- End plate of a drone's removable left wing, between the body's face at x = 150 mm from the centre line and the wing's end rib at x = 152. y aft from the nose, z up. Outline: the root section, y = 273 to 501.
- From the body stand bosses 4 high: 23.2 × 14.8 at (y, z) = (333.5, 5.4) and 13 × 7.6 at (377, 4).
- Two tabs of the body, 11 wide with round ends about x = 155, reach over at y = 298 and 430, undersides at z = 6.5. An M3 screw comes down through each to z = 0.7 and holds 14 N spanwise.
- Spars pass at (315, 4), 10 diameter, and (405, 4.5), 8 diameter. A loose 6 mm spar begins at (350, 4.5) and must not slide inboard.
- The rib has a 3.2 hole at (284, 1.5) and a slot, 3.2 × 4.4 along the chord, at (440, 3). Under the tabs it is open down to z = -1.3, 11.6 wide at y = 298 and 12.4 at y = 430.
- 100 a year.

The plate has to give the wing its threads and set its angle. It is a 2 mm slab of PETG, printed on its inner face so that pins and nut bosses grow upward.

Two pins, 3 mm in diameter and 3 high with tapered ends, enter the rib. The front one locates it; the rear one sets only the angle, since its slot absorbs the difference in length between two prints.

Under each tab stands a boss 11 mm wide, from z = -1 to 6.5. Its blind hole, 4 mm wide and 6.5 deep, takes a threaded insert 5 mm long and leaves the screw's tip free. The pull of 14 N presses the boss inboard against the slab, but it acts at the boss's top, 3.75 mm above its middle. At the lower edge of the foot, 11 × 7.5 mm, bending less pressure leaves 0.51 - 0.17 = 0.34 MPa of tension across the layers, which is little for PETG.

Above the bosses the plate is notched for the tabs, with 0.3 mm round them, and the socket openings have the same. The slab stays closed at y = 350 and so stops the loose spar. Chamfers on the inner face guide the other two.

CAD program (build123d, mm):

```python
"""Wing root plate left."""

import math
from functools import cache
from build123d import *

EDGE = 0.8
PLAY = 0.15
INSERT_D = 4.0
INSERT_HOLE = 6.5
LEAD_IN = 0.4
SPIGOT_D = 3
ROOT_X = 150
BOOM_X = 307
TIP_X = 579
ROOT_LE, ROOT_TE, TIP_LE, TIP_TE = 273, 501, 301, 459
WING_FOIL = {1: (0.16, 0.29, 0.14, 0.17), -1: (-0.096, -0.04, -0.042, -0.047)}  # Eppler 205, shape weights above and below
PLATE = 2  # each root plate
WING_SCREWS, WING_SCREW_X, TAB_W = (298, 430), 155, 11
TAB_Z = 6.5
NUT_BOSS_Z = -1
MAIN_SPAR = (315, 4, 10, 800)
REAR_SPAR = (405, 4.5, 8, 600)
ROOT_PINS = ((284, 1.5), (440, 3))
WAYS = (333.5, 377)
WAY_Z = 4
ROOT_BOSSES = ((WAYS[0], 5.4, 23.2, 14.8), (WAYS[1], WAY_Z, 13, 7.6))
SUB = Mode.SUBTRACT
SIDES = (1, -1)
ALL = (-1200, 1200)


def solve(f, lo, hi):
    """Where f changes its sign between lo and hi."""
    rising = f(hi) > f(lo)
    for _ in range(48):
        mid = (lo + hi) / 2
        lo, hi = (lo, mid) if (f(mid) > 0) == rising else (mid, hi)
    return (lo + hi) / 2


def steps(a, b, n):
    return [a + (b - a) * k / n for k in range(n + 1)]


def weigh(weights, f):
    return sum(w * math.comb(3, i) * f**i * (1 - f) ** (3 - i) for i, w in enumerate(weights))


def foil(weights, f):
    """Height of an aerofoil of chord 1 at the fraction f of its chord."""
    return math.sqrt(f) * (1 - f) * weigh(weights, f)


def foil_cut(weights, shape, x):
    """Points on a wing's section at x; shape gives leading edge, trailing edge, rise and a factor on the thickness."""
    def point(u, side, shift=0.0):
        le, te, rise, thick = shape(x + shift)
        return Vector(x + shift, le + (te - le) * u * u, rise + thick * (te - le) * foil(weights[side], u * u) + side * u * u * EDGE / 2)
    return point


def inside(point, u, side, wall):
    """The point of a section's plane that lies wall under the skin."""
    if not wall:
        return point(u, side)
    e, run = 1e-3, point(1, 1) - point(0, 1)
    along = point(min(u + e, 1), side) - point(max(u - e, 0), side)
    normal = along.cross(point(u, side, 0.01) - point(u, side)).normalized()
    flat = Vector(run.X, run.Y, 0).normalized()
    inward = (flat * along.Z - Vector(0, 0, along.dot(flat))).normalized() * side
    return point(u, side) + inward * wall / abs(inward.dot(normal))


def spline(points, closed=False):
    return Edge.make_spline(points, periodic=closed, parameters=[float(k) for k in range(len(points) + closed)])


def section(point, wall=0.0, n=14):
    """The outline of a skin, or of the room inside it, which ends where it gets narrower than EDGE."""
    room = lambda u: inside(point, u, 1, wall).Z - inside(point, u, -1, wall).Z - EDGE
    lo = solve(room, 0.002, 0.5) if wall and room(0.002) < 0 else 0.002 if wall else 0
    hi = solve(room, 0.5, 1) if wall and room(1) < 0 else 1
    top, low = ([inside(point, u, side, wall) for u in steps(lo, hi, n)] for side in SIDES)
    if (top[0] - low[0]).length < EDGE * 0.4:
        return Wire([spline(top[:0:-1] + low), Edge.make_line(low[-1], top[-1])])
    return Wire([spline(top[::-1]), Edge.make_line(top[0], low[0]), spline(low), Edge.make_line(low[-1], top[-1])])


def wing_shape(x):
    t = (x - ROOT_X) / (TIP_X - ROOT_X)
    return ROOT_LE + (TIP_LE - ROOT_LE) * t, ROOT_TE + (TIP_TE - ROOT_TE) * t, 0, 1


def wing_skin(x0, x1, wall=0.0):
    return Solid.make_loft([section(foil_cut(WING_FOIL, wing_shape, x), wall) for x in (x0, x1)], ruled=True)


def block(x, y, z):
    """A box between two limits on each axis."""
    return Solid.make_box(*(abs(b - a) for a, b in (x, y, z)), Plane((min(x), min(y), min(z))))


def about(middle, size):
    return middle - size / 2, middle + size / 2


def grown(limits, by):
    return limits[0] - by, limits[1] + by


def rod(a, b, d):
    return Solid.make_cylinder(d / 2, (Vector(b) - Vector(a)).length, Plane(a, z_dir=Vector(b) - Vector(a)))


def peg(d, z, x=0.0, y=0.0):
    return rod((x, y, z[0]), (x, y, z[1]), d)


def cone(a, b, d_a, d_b):
    return Solid.make_cone(d_a / 2, d_b / 2, (Vector(b) - Vector(a)).length, Plane(a, z_dir=Vector(b) - Vector(a)))


def mouth(at, into, d):
    """The lead-in chamfer of a hole."""
    return Solid.make_cone(d / 2 + LEAD_IN + 0.2, d / 2 - 0.2, LEAD_IN + 0.4, Plane(Vector(at) - Vector(into).normalized() * 0.2, z_dir=into))


def facing(origin, x_dir, z_dir):
    return Plane(origin, x_dir=x_dir, z_dir=z_dir).location


def along_span(place, x):
    """A frame at x on the spanwise line through place's y and z, with Z along it."""
    return facing((x, place[0], place[1]), (0, 1, 0), (1, 0, 0))


def spigot(d, z):
    """A printed pin along Z, with a lead-in at its end."""
    return peg(d, (z[0], z[1] - 2 * LEAD_IN)) + cone((0, 0, z[1] - 2 * LEAD_IN), (0, 0, z[1]), d, d - 2 * LEAD_IN)


def spar_hole(spar, x, grow=0.0):
    y, z, d, _ = spar
    return rod((x[0], y, z), (x[1], y, z), d + 2 * (PLAY + grow))


def root_bosses(x, grow=0.0):
    """The bosses that hold a wing's sockets, or, grown, their way through a wall."""
    with BuildPart() as bosses:
        with BuildSketch(Plane.YZ.offset(x[0])):
            for y, z, length, height in ROOT_BOSSES:
                with Locations((y, z)):
                    RectangleRounded(length + 2 * grow, height + 2 * grow, 1.5 + grow)
        extrude(amount=x[1] - x[0])
    return bosses.part


def tab(y, grow, z):
    """The outline of a wing screw's tab."""
    with BuildPart() as lug:
        with BuildSketch(Plane.XY.offset(z[0])):
            with Locations((WING_SCREW_X, y)):
                Circle(TAB_W / 2 + grow)
                Rectangle(WING_SCREW_X - ROOT_X + PLATE / 2, TAB_W + 2 * grow, align=(Align.MAX, Align.CENTER))
        extrude(amount=z[1] - z[0])
    return lug.part


def root_plate(x, entries):
    """The spars' holes have a lead-in on the inner face, and with two entries on the outer one too."""
    with BuildPart() as plate:
        add(wing_skin(*x))
        add([spar_hole(MAIN_SPAR, grown(x, 1)), spar_hole(REAR_SPAR, grown(x, 1))], mode=SUB)
        add([mouth((face, y, z), (way, 0, 0), d + 2 * PLAY) for y, z, d, _ in (MAIN_SPAR, REAR_SPAR) for face, way in zip(x[:entries], SIDES)], mode=SUB)
    return plate.part


@cache
def make_wing_plate_left():
    with BuildPart() as plate:
        add(root_plate((ROOT_X, ROOT_X + PLATE), 1))
        add(root_bosses(about(ROOT_X, 10), 2 * PLAY), mode=SUB)
        add([along_span(place, ROOT_X + PLATE) * spigot(SPIGOT_D, (-1, 3)) for place in ROOT_PINS])
        for y in WING_SCREWS:
            add(tab(y, 0, (NUT_BOSS_Z, TAB_Z)) & block((ROOT_X, BOOM_X), ALL, ALL))
            add([tab(y, 2 * PLAY, (TAB_Z, 20)), peg(INSERT_D, (TAB_Z - INSERT_HOLE, 20), WING_SCREW_X, y)], mode=SUB)
    return plate.part


result = make_wing_plate_left()
```
